This plate closes the front of a vacuum pump's first chamber and hangs the pumping stack, about 40 kg, on the support. All places are (across, up) from the shaft axis, with across to the right as seen from the stack.

Support side: a 60 mm locating bore, right through its 18 mm wall; M10 threads at (±70, 98) and (±88, −42); a 30 mm gas hole at (16, 112); an oil hole at (−10, 78) that takes oil from us. O-rings in its face seal round the bore, round the oil hole and round a slot shape, 38 mm wide inside, from the gas hole to (52, 60).

Stack side: a 128 mm chamber centred at (0, −9); a 25 mm suction duct at (52, 60); M10 tie rods at (±72, 32) and (±59, −68); 8 mm dowels at (−72, 72) and (74, 15), which set a 0.05 mm rotor gap; an M10×1 oil pipe fitting at (−10, 117) that feeds us.

On the axis: two 25×40×7 shaft seals at the support end, leakage led away; then a 32 mm bush, 20 long, oiled, loaded with 750 N. Both joints must hold vacuum. 1,000 a year.

Rotor gaps of hundredths call for a stiff, stable plate: sand-cast iron, stress relieved, milled and bored, with the stack face ground. It is 28 mm thick.

A 12 mm nose, milled to 59.95 mm, locates it in the support. The 40 mm seal seat starts at the nose's end and is 14 mm deep, just two seals. There it steps to the 32 mm bush seat, and the step is the seals' shoulder. A 4 mm drain leaves between seals and bush.

Gas enters and leaves at different places, so a channel 32 mm wide and 20 mm deep joins them on the support side, inside the support's O-ring. One straight duct drilled from the top links the pipe fitting, the support's oil hole and the bush.

The dowel holes are 8 H7, within a zone of 0.026 mm from the bush seat. A groove 3 by 1.5 mm takes a 2 mm O-ring round the chamber and suction port. Four 11 mm holes pass the M10 screws.

CAD program (CadQuery, mm):

```python
"""Front plate."""

from math import atan2, degrees, hypot, radians, tan
import cadquery as cq

BORE = 128
OFFSET = 9
FRONT_T = 28
DECK = 84
FRONT_TOP = 138
DRAFT = 1.2
RUN_FIT = 0.05
BUSH_D = 32
SEAL_D = 40
SEAL_W = 7
NOSE_D = 60
NOSE_L = 12
TIES = [(72, 32), (-72, 32), (59, -68), (-59, -68)]
DOWELS, DOWEL_END = [(-72, 72), (74, 15)], 10
STACK_GROOVE = 3
STACK_DEPTH = 1.5
MOUNTS = [(70, 98), (-70, 98), (88, -42), (-88, -42)]
INTAKE = (16, 112)
SUCTION = (52, 60)
GAS_D = 30
OIL_U = -10
PILOT_V = 78
OIL_TUBE_V = 117
FRONT_DUCT = FRONT_T / 2
NOSE_R = (NOSE_D - RUN_FIT) / 2
SEAL_END = 2 * SEAL_W - NOSE_L
POINT = tan(radians(20))  # slope of a drill's point
LEAD = tan(radians(30))  # slope of a lead-in
SEAL_LEAD = 0.7  # width of the lead-in


def front_outline():
    side = [(58, -92), (104, -46), (79, FRONT_TOP + 4)]
    points = side + [(-u, v) for u, v in reversed(side)]
    return cq.Sketch().polygon(points + points[:1]).vertices().fillet(15)


def slab(outline, length, top):
    """A casting that is parted at half its length; top: the height to which it is milled."""
    milled = cq.Workplane("XY", origin=(0, top, 0)).box(300, 20, length, centered=(True, False, False))
    return (
        cq.Workplane("XY", origin=(0, 0, length / 2))
        .placeSketch(outline)
        .extrude(length / 2, taper=DRAFT)
        .mirror("XY", (0, 0, length / 2), union=True)
        .cut(milled)
    )


def stack_ring(z):
    """The O-ring's line in a joint: round the bore and the suction port, inside the tie rods and dowels."""
    ports = (
        cq.Workplane("XY", origin=(0, 0, z))
        .polyline([(-58, 20), (56, 20), (82, DECK - 4.5), (-68, DECK - 4.5)])
        .close()
        .extrude(-STACK_DEPTH)
    )
    return (
        cq.Workplane("XY", origin=(0, -OFFSET, z))
        .circle(BORE / 2 + 5)
        .extrude(-STACK_DEPTH)
        .union(ports)
        .edges("|Z")
        .edges(cq.selectors.BoxSelector((-100, 0, z - 10), (100, DECK, z + 10)))
        .fillet(19)
        .faces(">Z")
        .wires()
        .val()
    )


def stack_groove(z):
    line = stack_ring(z)
    sides = line.offset2D(STACK_GROOVE / 2) + line.offset2D(-STACK_GROOVE / 2)
    return cq.Workplane("XY").newObject(sides).toPending().extrude(-STACK_DEPTH)


def tapped_hole(d, pitch, depth, thread, point=POINT):
    """A tapped hole that goes down from the origin."""
    core = round(d - pitch + 0.01, 1) / 2
    return (
        cq.Workplane("XZ")
        .polyline([
            (0, 0), (d / 2, 0), (d / 2, -thread), (core, -thread),
            (core, -depth), (0, -depth - core * point),
        ])
        .close()
        .revolve(360, (0, 0, 0), (0, 1, 0))
    )


def from_top(hole, u):
    """Turn a hole to go along -Y from the plate's top."""
    return hole.rotate((0, 0, 0), (1, 0, 0), -90).translate((u, FRONT_TOP, FRONT_T / 2))


plate = slab(front_outline(), FRONT_T, FRONT_TOP)
plate = plate.union(cq.Workplane("XY").circle(NOSE_R).extrude(-NOSE_L))
plate = plate.cut(stack_groove(FRONT_T))

# intake channel
run = (SUCTION[0] - INTAKE[0], SUCTION[1] - INTAKE[1])
channel = (
    cq.Workplane("XY")
    .center((INTAKE[0] + SUCTION[0]) / 2, (INTAKE[1] + SUCTION[1]) / 2)
    .slot2D(hypot(*run) + GAS_D + 2, GAS_D + 2, degrees(atan2(run[1], run[0])))
    .extrude(20)
)
plate = plate.cut(channel)

# seal seat and bush seat
seats = (
    cq.Workplane("XZ")
    .polyline([
        (0, -NOSE_L),
        (SEAL_D / 2 + SEAL_LEAD, -NOSE_L),
        (SEAL_D / 2, -NOSE_L + SEAL_LEAD / LEAD),
        (SEAL_D / 2, SEAL_END),
        (BUSH_D / 2, SEAL_END),
        (BUSH_D / 2, FRONT_T + 1),
        (0, FRONT_T + 1),
    ])
    .close()
    .revolve(360, (0, 0, 0), (0, 1, 0))
)
plate = plate.cut(seats)

# module screws, suction and dowels
joint = cq.Workplane("XY", origin=(0, 0, FRONT_T))
plate = plate.copyWorkplane(joint).pushPoints(MOUNTS).hole(11)
plate = plate.copyWorkplane(joint).pushPoints([SUCTION]).hole(GAS_D, 10)
plate = plate.copyWorkplane(joint).pushPoints(DOWELS).hole(8, DOWEL_END + 2)

# pilot oil
plate = plate.cut(cq.Workplane("XY").center(OIL_U, PILOT_V).circle(5 / 2).extrude(FRONT_DUCT))

# tie rods
for u, v in TIES:
    plate = plate.cut(tapped_hole(10, 1.5, 22, 18).translate((u, v, FRONT_T)))

# oil fitting
plate = plate.cut(tapped_hole(10, 1, 14, 10).translate((OIL_U, OIL_TUBE_V, FRONT_T)))

# thread for hoisting the module
plate = plate.cut(from_top(tapped_hole(8, 1.25, 19, 15), -35))

# oil duct
plate = plate.cut(from_top(tapped_hole(8, 1.25, FRONT_TOP - 8, 10, point=0), OIL_U))

# seal drain
plate = plate.cut(cq.Workplane("XZ", origin=(0, -15, 5)).circle(4 / 2).extrude(78))

result = plate
```
